- Holds down the spring-loaded stem packing of a small ball valve and sets its load.
- Screws into an M22 × 1 thread inside the valve's neck.
- Presses on a disc spring of 20 mm outside and 12.2 mm inside diameter, which touches it with its inner edge. The springs push back with about 690 N.
- A 12 mm stem turns through it by 90 degrees; the nut stands still.
- From the top of the springs there is 3.6 mm up to an 18 mm adapter that turns with the stem. The adapter is off while the nut is being set.
- The neck surrounds the nut, so a tool reaches it only from above.
- Indoors, with occasional leakage of water or oil. 5,000 a year.

The height decides the form. A hexagon standing above the thread would run into the adapter, so the nut is a plain threaded disc, 3 mm high, which leaves 0.6 mm free. Two 2.5 mm holes on a 17 mm circle take a pin spanner from above.

The bore is 12.1 mm. That clears the stem by 0.05 mm a side and still supports the disc spring at its 12.2 mm inner edge; a wider bore would let the spring's edge drop in.

Three turns of thread are ample: 690 N over about half of the 3 mm height at 21 mm diameter is 690/(π × 21 × 1.5) ≈ 7 MPa of shear.

I turn it from 304 stainless, which resists the leakage, drill the two holes in a jig and tumble off the burrs.

CAD program (CadQuery, mm):

```python
"""Packing nut. Screwed into the neck with a pin spanner, it loads the disc springs and stands still."""

import cadquery as cq

THREADS = {"M2.5": (2.5, 0.45, 2.05), "M3": (3, 0.5, 2.5), "M4": (4, 0.7, 3.3), "M5": (5, 0.8, 4.2), "M6": (6, 1, 5),  # major, pitch, tap drill
           "M22x1": (22, 1, 21), "G1/8": (9.728, 0.907, 8.8), "G1/4": (13.157, 1.337, 11.8), "G1/2": (20.955, 1.814, 19.15)}
STEM_D = 12
GLAND_Z = 24.4
DISC_Z = 26.2
PACKING_D = 16
NUT_H = 3
SPANNER_PCD = 17
SPANNER_D = 2.5


def ring(inside, outside, high):
    return cq.Workplane("XY").circle(outside / 2).circle(inside / 2).extrude(high)


GLAND = (STEM_D + 0.1, PACKING_D - 0.1, DISC_Z - GLAND_Z)

nut = (
    ring(GLAND[0], THREADS["M22x1"][0], NUT_H)
    .faces(">Z")
    .workplane(origin=(0, 0, 0))
    .pushPoints([(-SPANNER_PCD / 2, 0), (SPANNER_PCD / 2, 0)])
    .hole(SPANNER_D)
)

result = nut
```
